A toothed belt runs along one side of a robot's upper arm, up to the elbow axis, and this part closes that side against fingers and dust (dry hall, IP40, 400 a year). From the elbow axis and the arm's mid-plane, the flat seat lies 122 mm out, is rounded to 75 mm radius at the elbow, and has M3 threads (forward, up) at (0, 70), (±70, 0), (−76, −78), (52, −78), (−81, −146) and (35, −146). At 175.5 mm below the axis the seat turns inward by 41.2° and runs on for 82 mm, between 87 mm behind and 32 mm ahead, with M3 threads 18 and 62 mm down the slope at −79.5 and 24.5; the motor's pulley, 31 mm across with its belt, is centred 198 mm below the axis and ends 87.5 mm out.

A flat cover would end at the corner of the seat, and the motor's pulley, centred 22.5 mm below that corner, would stay open. So one sheet covers both faces and there is no joint over the belt.

I use 3 mm 5052-H32, laser-cut and bent once by 41.2°. This alloy takes the inner radius of 4.5 mm, one and a half times the thickness. At 400 a year a press brake does it without a special tool.

The arm's corner is drawn sharp, and until that changes the cover can't lie flat on both faces: the corner reaches 0.3 mm into the bend (4.5 × (1/cos 20.6° − 1)), and a tighter bend only lessens that. So I ask the arm's designer for a chamfer on that edge, 2 mm along each face. It takes 0.7 mm off the corner (2 × sin 20.6°) and clears the bend by 0.4 mm.

The flat part follows the arm's outline 0.5 mm inside its edge, with a radius of 74.5 mm round the elbow. The flap is 114 mm wide, a little narrower than the 120 mm above the bend. Eleven 3.4 mm holes take the M3 screws, seven in the flat and four in the flap.

The model, in FreeCAD:

```python
"""Belt cover. The origin lies in the arm's mid-plane, 430 mm below the elbow axis; x points forward, y out to the belt's side, z up."""

import math
import FreeCAD as App
import Part
from FreeCAD import Vector

UPPER_ARM = 430
CLEARANCE = {3: 3.4, 4: 4.5, 5: 5.5, 6: 6.6, 8: 9}


def grid(us, vs):
    return [(u, v) for u in us for v in vs]


def both(size, about=0):
    return about - size, about + size


WAIST_X = (-87, 32)  # the upper arm's rear and front
WAIST_HALF = 66
FORK_R = 75
FORK_OUT = 122
SLANT_Z = (188, 252)  # where the fork widens
ARM_COVER_T = 3
ARM_MID = sum(WAIST_X) / 2
J3_AT = (0, UPPER_ARM)
ARM_COVER_SCREWS = [(0, UPPER_ARM + 70), (-70, UPPER_ARM), (70, UPPER_ARM), (-76, 352), (52, 352), (-81, 284), (35, 284)]
SLANT_ANGLE = math.atan2(FORK_OUT - WAIST_HALF, SLANT_Z[1] - SLANT_Z[0])
SLANT = App.Placement(
    Vector(0, FORK_OUT, SLANT_Z[1] + 2.5),
    App.Rotation(
        Vector(-1, 0, 0),
        Vector(0, math.sin(SLANT_ANGLE), math.cos(SLANT_ANGLE)),
        Vector(0, math.cos(SLANT_ANGLE), -math.sin(SLANT_ANGLE)),
        "ZXY",
    ),
)
SLANT_L, SLANT_SCREWS = 80, grid(both(52, -ARM_MID), (-18, -62))


def fork_outline(wall, low, y):
    """The fork's face above z = low, in the plane at y."""
    rear, front = WAIST_X[0] + wall, WAIST_X[1] - wall
    radius = FORK_R - wall
    centre = Vector(J3_AT[0], y, J3_AT[1])

    def touch(x, z, side):
        """Where the line from (x, z) touches the fork's round end."""
        dx, dz = x - centre.x, z - centre.z
        angle = math.atan2(dz, dx) + side * math.acos(radius / math.hypot(dx, dz))
        return centre + Vector(math.cos(angle), 0, math.sin(angle)) * radius

    rear_touch = touch(rear, 295, -1)
    front_touch = touch(front, 250, 1)
    front_low = front + (front_touch.x - front) * (low - 250) / (front_touch.z - 250)
    sides = Part.makePolygon([
        rear_touch,
        Vector(rear, y, 295),
        Vector(rear, y, low),
        Vector(front_low, y, low),
        front_touch,
    ])
    end = Part.Arc(front_touch, centre + Vector(0, 0, radius), rear_touch).toShape()
    return Part.Face(Part.Wire(sides.Edges + [end]))


FLAP_HALF = 57
BELT_COVER_BEND = 1.5 * ARM_COVER_T  # inner radius; it needs a chamfer of 2 on the arm's edge
BELT_COVER_SETBACK = BELT_COVER_BEND * math.tan(SLANT_ANGLE / 2)

knee = Vector(0, FORK_OUT - BELT_COVER_BEND, SLANT.Base.z + BELT_COVER_SETBACK)

top = fork_outline(0.5, knee.z, FORK_OUT).extrude(Vector(0, ARM_COVER_T, 0))
top = top.cut([
    Part.makeCylinder(CLEARANCE[3] / 2, ARM_COVER_T, Vector(x, FORK_OUT, z), Vector(0, 1, 0))
    for x, z in ARM_COVER_SCREWS
])

x0, x1 = both(FLAP_HALF, ARM_MID)
bend = Part.Face(Part.makePolygon([
    Vector(x0, FORK_OUT, knee.z),
    Vector(x1, FORK_OUT, knee.z),
    Vector(x1, FORK_OUT + ARM_COVER_T, knee.z),
    Vector(x0, FORK_OUT + ARM_COVER_T, knee.z),
    Vector(x0, FORK_OUT, knee.z),
])).revolve(knee, Vector(-1, 0, 0), math.degrees(SLANT_ANGLE))

flap = Part.makeBox(2 * FLAP_HALF, SLANT_L - BELT_COVER_SETBACK, ARM_COVER_T, Vector(-ARM_MID - FLAP_HALF, -SLANT_L, 0))
flap = flap.cut([Part.makeCylinder(CLEARANCE[3] / 2, ARM_COVER_T, Vector(u, v, 0)) for u, v in SLANT_SCREWS])
flap = flap.transformed(SLANT.toMatrix())

result = top.multiFuse([bend, flap]).removeSplitter()
Part.show(result)
```
